- Sits on a wheel axle between two 6204 ball bearings and keeps their inner rings apart.
- Facing sides of the inner rings: 36 mm apart.
- Inner rings: bore 20 mm with 1 mm corners, shoulder 28.6 mm in diameter. The seals begin just outside that and must not be touched.
- Axle: 19.98 mm between the bearings. The part is slid on across a bearing seat of 20.01 mm.
- Load: a centre bolt squeezes the whole stack of rings with 25 kN. The part turns with the axle, at 86 rpm.
- Surroundings: greased and behind a lip seal, though damp may reach it.
- Yearly need: 400.

This is a plain ring in compression, so its end faces matter most. The length is 36 mm, as the bearings ask. The bore is 20.1 mm, which slides over the 20.01 mm seat with 0.09 to spare.

The outside is 26 mm. That is 1.3 mm a side inside the inner ring's shoulder, so the spacer can't rub a seal. All edges are broken by 0.4 mm, which leaves each end face 20.9 to 25.2 mm in diameter. The rings' own corners end at 22 mm, so 119 mm2 carry the clamp. At 25 kN that is 211 MPa. Annealed 303 can yield at 190, so the bar has to be ordered with a proof stress of at least 250.

It is turned from bar. Free-cutting stainless needs no plating against damp, so no soft layer lies under the clamp force and the length stays as turned.

The part in build123d (millimetres):

```python
"""Inner spacer."""

from build123d import *

BEARING_W = 14
BEARING_SPAN = 50
SPACER_L = BEARING_SPAN - BEARING_W
SPACER_BORE = 20.1
INNER_SPACER_D = 26


def turned(profile):
    """A solid of revolution about Z through (diameter, z) points."""
    with BuildPart() as part:
        with BuildSketch(Plane.XZ):
            Polygon(*[(d / 2, z) for d, z in profile], align=None)
        revolve(axis=Axis.Z)
    return part.part


outside = INNER_SPACER_D
bore = SPACER_BORE
length = SPACER_L
edge = 0.4

c = 2 * edge

result = turned([(bore + c, 0), (outside - c, 0), (outside, edge), (outside, length - edge),
               (outside - c, length), (bore + c, length), (bore, length - edge), (bore, edge)])
```
